Coolant and chips must stay out of the front bearings of a spindle that turns at 7,500 rpm, and the same piece has to hold those bearings in place. From the front face of the first bearing, whose outer ring is solid from 14 to 16 mm across, the shaft is 10.4 mm thick for 4.5 mm and 9 mm thick beyond. The surrounding nose is relieved to 17.2 mm across for the first 1 mm, has an M17x0.5 internal thread from 1 to 5.2 mm ahead, and ends there in a flat face 19.4 mm across. Spanner flats on the shaft start 8.5 mm ahead and must stay free. A little oily air leaks outwards past the bearings while the spindle runs. The tool can pull the bearings forward with 50 N. Yearly need: 1,500.

A rubbing seal would take torque from a small motor, so the cover uses narrow gaps and the leaking air. It is turned from stainless steel 303, which needs no hardening here.

The bore clears the 9 mm shaft and the 10.4 mm collar by 0.1 mm each. Between the gaps lies a gutter 2 mm wide and 13 mm across, with the collar's front edge in its middle. Coolant that passes the first gap is slung off that edge and leaves through four 0.8 mm drains behind the flange.

The M17x0.5 thread drives the rear rim onto the outer ring. That rim has a 14 mm bore, so it stays off the inner ring. The flange is 18.5 mm across and 2 mm thick, and stops 0.3 mm from the nose; this lets the rim clamp and gives the drains a way out. Two notches, 1.5 mm wide and 1.2 mm deep, take a pin spanner.

The model, in build123d:

```python
"""Dust cover. The motor's leak air blows out through both narrow gaps. Coolant that passes the first is slung into the gutter
by the spindle's collar, and drains out behind the cover's flange.

z runs rearwards from the cover's front face, so the first bearing's front face is at z = 7.5. COLLAR_Z counts from the
shaft's front end, which stands SPINDLE_OUT ahead of the cover."""

from build123d import *

EDGE = 0.3
RELIEF = 1
UNDERCUT = 0.8
COVER_D = 18.5
COVER_H = 2
NOTCH_W = 1.5
NOTCH_DEPTH = 1.2
NOTCH_R = 8
COVER_THREAD, COVER_L, COVER_BORE, MAZE_GAP = 17, 7.5, 14, 0.1  # M17x0.5
GUTTER_D, GUTTER_W, DRAIN_D, DRAINS = 13, 2, 0.8, 4
SPINDLE_D = 9
SPINDLE_OUT = 10
COLLAR_D = 10.4
COLLAR_Z = 13


def steps(z, *lands):
    """A stepped profile that starts at z; each land is (diameter, z of its end)."""
    points = []
    for d, end in lands:
        points += [(d, z), (d, end)]
        z = end
    return points


def chamfered(profile, front=EDGE, rear=EDGE):
    """The profile with its two ends chamfered; negative sizes for a bore."""
    (d0, z0), *middle, (d1, z1) = profile
    start = [(d0 - 2 * front, z0)] * bool(front) + [(d0, z0 + abs(front))]
    return start + middle + [(d1, z1 - abs(rear))] + [(d1 - 2 * rear, z1)] * bool(rear)


def half_section(outside, inside=None):
    inside = inside or [(0, outside[0][1]), (0, outside[-1][1])]
    with BuildSketch(Plane.XZ) as section:
        Polygon(*dict.fromkeys((d / 2, z) for d, z in inside + outside[::-1]), align=None)
    return section.sketch


COVER_OUT = chamfered(steps(0, (COVER_D, COVER_H), (COVER_THREAD - UNDERCUT, COVER_H + RELIEF), (COVER_THREAD, COVER_L)), EDGE, 2 * EDGE)
GUTTER_Z = COLLAR_Z - SPINDLE_OUT - GUTTER_W / 2
COVER_IN = steps(0, (SPINDLE_D + 2 * MAZE_GAP, GUTTER_Z), (GUTTER_D, GUTTER_Z + GUTTER_W), (COLLAR_D + 2 * MAZE_GAP, COVER_L - RELIEF), (COVER_BORE, COVER_L))
DRAIN_Z, DRAIN_ANGLES = COVER_H + RELIEF / 2, [k * 360 / DRAINS for k in range(DRAINS)]

with BuildPart() as cover:
    revolve(half_section(COVER_OUT, COVER_IN), Axis.Z)
    with BuildSketch():  # notches for a pin spanner
        with PolarLocations(NOTCH_R + NOTCH_W, 2):
            SlotCenterToCenter(2 * NOTCH_W, NOTCH_W)
    extrude(amount=NOTCH_DEPTH, mode=Mode.SUBTRACT)
    for angle in DRAIN_ANGLES:
        with BuildSketch(Plane.YZ.rotated((0, 0, angle))):
            with Locations((0, DRAIN_Z)):
                Circle(DRAIN_D / 2)
        extrude(amount=COVER_D, mode=Mode.SUBTRACT)

result = cover.part
```
